- In a hollow robot joint, this part leads the wires through the spinning motor and carries the output's encoder ring to the far end.
- Distances run along the axis from its end in the output flange.
- 0 to 6 mm: seat in the aluminium flange, 14.94 mm bore. It must never slip, since it keeps the encoder's zero.
- 102 to 106 mm: ball bearing of 15 mm bore, free to slide along.
- 107.6 to 109.6 mm: encoder ring, 14.02 mm bore. Its position is adjusted by up to 0.9 mm either way after gauging, then locked.
- The motor shaft round it has a 17 mm bore and turns at up to 3,000 rpm.
- Inside runs a wire bundle of 4.9 mm that twists up to 175° each way.
- Some gear grease outside. 2,400 needed yearly.

The bearing fixes the outside at a nominal 15 mm. I make it 14.98, which slides in the bearing and is 0.04 mm over the flange's seat, so it presses in and stays without glue. Ground over its length, one diameter serves both places. It also leaves 1 mm to the motor shaft all round.

A 12 mm bore gives the 4.9 mm bundle room to twist and leaves a wall of 1.49 mm. Stainless 304 needs no coating that would upset the fits. The ends are turned and the outside is ground. The bore's edges are broken by 0.3 mm, because the wires rub there.

At 106.6 mm the outside steps down to a 14 mm neck, 5.5 mm long. It takes a 1 mm shim, the 2 mm encoder ring and a 2.5 mm ring nut. Changing the shim moves the ring; the nut locks it against the shoulder. The whole tube is 112.1 mm long.

The model, in FreeCAD:

```python
"""Large cable tube. Its end in the output flange, the brief's 0 mm, lies at z = -58.5; the neck points to +z."""

import FreeCAD as App
import Part
from FreeCAD import Vector

RACE = 0.02
SEAL_W = 4
FLANGE_T, FLANGE_SPIGOT_H, TUBE_SEAT, RELIEF_H = 4, 2, 6, 0.5
PILOT_H = 3
BALL_W = 4
LIP = 1
SHIM_T = 1
PLATE_T = 5.8
PLATE_GAP = 0.7
BRAKE_H = 12
NUT_T = 2.5
ENCODER_H = 2.6
ENCODER_T = 2


class Size:
    """One size of joint. z runs along its axis toward the cap and x along its branch, from where the two cross."""

    def __init__(s, out, cross_w, spline_w, cup_l, tube_d, tube_bore, stack, winding, nest):
        # out: to the next link's face
        # nest: how far the motor is let into the case's floor and into the brake plate, round their bearings
        s.tube_d, s.tube_bore = tube_d, tube_bore
        s.cross_z = FLANGE_T + RELIEF_H - out
        s.cross_top = s.cross_z + cross_w
        s.tube_z = s.cross_z + FLANGE_SPIGOT_H - TUBE_SEAT
        s.boss_z = s.cross_top - 1
        s.spline_z = s.boss_z + cup_l
        s.spline_top = s.spline_z + spline_w
        s.case_z = s.spline_top + PILOT_H + 0.5
        s.front_z = s.case_z + SEAL_W + LIP
        s.floor_z = s.front_z + BALL_W
        s.stack_z = s.floor_z + 1 + winding - nest[0]
        s.stack_top = s.stack_z + stack
        s.room_top = s.stack_top + winding + PLATE_GAP
        s.plate_z = s.room_top - nest[1]
        s.brake_z = s.plate_z + PLATE_T
        s.shaft_top = s.brake_z + BRAKE_H
        s.encoder_top = s.shaft_top + ENCODER_H
        s.encoder_z = s.encoder_top - ENCODER_T
        s.neck_d, s.neck_z, s.tube_top = s.tube_d - 1, s.encoder_z - SHIM_T, s.encoder_top + NUT_T


LARGE = Size(out=59, cross_w=14, spline_w=7.5, cup_l=21.5, tube_d=15, tube_bore=12,
             stack=30, winding=4, nest=(7.3, 1.7))


def chamfered(outline):
    """Corners (diameter, z) or (diameter, z, chamfer) of a turned piece, as points (radius, 0, z)."""
    corners, points = [Vector(c[0] / 2, 0, c[1]) for c in outline], []
    for k, (corner, given) in enumerate(zip(corners, outline)):
        beside = corners[k - 1], corners[(k + 1) % len(corners)]
        points += [corner + (other - corner).normalize() * given[2] for other in beside] if len(given) > 2 else [corner]
    return points


def section(outline):
    points = chamfered(outline)
    return Part.Face(Part.makePolygon(points + points[:1]))


def cable_tube_outline(s):
    """The output encoder's ring sits on the neck, between a shim on the shoulder and a ring nut."""
    d = s.tube_d - RACE
    return [(s.tube_bore, s.tube_z, 0.3), (d, s.tube_z, 0.3), (d, s.neck_z), (s.neck_d, s.neck_z), (s.neck_d, s.tube_top, 0.3), (s.tube_bore, s.tube_top, 0.3)]


outline = cable_tube_outline(LARGE)

result = section(outline).revolve(Vector(0, 0, 0), Vector(0, 0, 1), 360)
Part.show(result)
```
